To break 100 A on a 27 kV cutout, a pivoted blade stays caught as the fuse holder swings open, carries the current for a fraction of a second, then snaps free inside a 4 mm slot between plastic walls. From its 7 mm pivot, two sprung detents meet 31 mm in front, 118.5 to 141.5 mm up, and must hold the blade behind them; the slot's rear edge is closed from 43 mm behind and 92 mm up to 37 mm in front and 38 mm up, but open below beyond that. The blade rests on a wedge that passes 10.5 mm under the pivot and rises 18 degrees forward, a spring hook pulls down on it 32 mm out with up to 24 N, and when a link melts the holder sinks about 32 mm, which must free the blade; 20,000 a year.

The blade is flat, so it is stamped from 2 mm stainless sheet in one outline with one hole. That leaves 1 mm each side in the slot. Steel melts at about 1,400 °C, copper at 1,085, so the head stands the arc better.

A straight arm would run into the closed rear edge of the slot. This one leaves the pivot forward, bows out to 85 mm, enters from below and curves back to the head.

The head is 14 mm wide, with its front edge 5 mm behind the detents. It ends 146 mm up, 27.5 mm above their lower edge. That gives a long hold when the lineman pulls, yet is less than the 32 mm by which a melted link lowers it.

The arm narrows to about 11.8 mm near the head: 100 / (11.8 x 2) = 4.2 A/mm², which heats stainless by some 3 K a second.  The pivot hole is 7.2 mm, for free turning.

The part in OpenSCAD (millimetres):

```openscad
// Arcing blade.

$fn = 180;

RIVET_PLAY = 0.2;
BLADE_T = 2;
HUB_R = 10.5;
BLADE_TOP = 15;
BLADE_BOTTOM = 18;
HEAD_BACK = 12;
HEAD_FRONT = 26;
HEAD_TOP = 146;  // the head stays behind the detents until the fuse holder's upper end is 60 from its fixed contact
HEAD_R = 2;
JOURNAL_D = 7;
eps = 0.01;

function polar(r, a) = r * [cos(a), sin(a)];

function arc(center, r, start, sweep) =
    let (n = ceil(abs(sweep) / 360 * $fn))
    [for (i = [0:n]) center + polar(r, start + sweep * i / n)];

// arc from p to q that leaves p in direction a and turns left
function tangent_arc(p, q, a) =
    let (
        d = q - p,
        turn = atan2(d.y, d.x) - a,
        r = norm(d) / (2 * sin(turn))
    )
    arc(p + polar(r, a + 90), r, a - 90, 2 * turn);

function reversed(pts) = [for (i = [len(pts) - 1:-1:0]) pts[i]];

module outline() {
    hub = arc([0, 0], HUB_R, 90 + BLADE_TOP, 180 + BLADE_BOTTOM - BLADE_TOP);
    lower_end = polar(HUB_R, BLADE_BOTTOM - 90) + polar(45, BLADE_BOTTOM);
    upper_end = polar(HUB_R, BLADE_TOP + 90) + polar(41, BLADE_TOP);
    outer = tangent_arc(lower_end, [HEAD_FRONT, 115], BLADE_BOTTOM);
    inner_end = [22, 103];
    inner = tangent_arc(upper_end, inner_end, BLADE_TOP);

    // the head that the detents hold
    head_low = [HEAD_BACK, 102];
    slope = atan2(inner_end.y - head_low.y, inner_end.x - head_low.x);
    head = concat(
        arc([HEAD_FRONT - HEAD_R, HEAD_TOP - HEAD_R], HEAD_R, 0, 90),
        arc([HEAD_BACK + HEAD_R, HEAD_TOP - HEAD_R], HEAD_R, 90, 90),
        arc(head_low + HEAD_R * [1, tan(slope) + 1 / cos(slope)], HEAD_R, 180, 90 + slope)
    );

    polygon(concat(hub, outer, head, reversed(inner)));
}

module blade() {
    difference() {
        linear_extrude(height = BLADE_T, center = true)
            outline();
        cylinder(d = JOURNAL_D + RIVET_PLAY, h = BLADE_T + 2 * eps, center = true);
    }
}

blade();
```
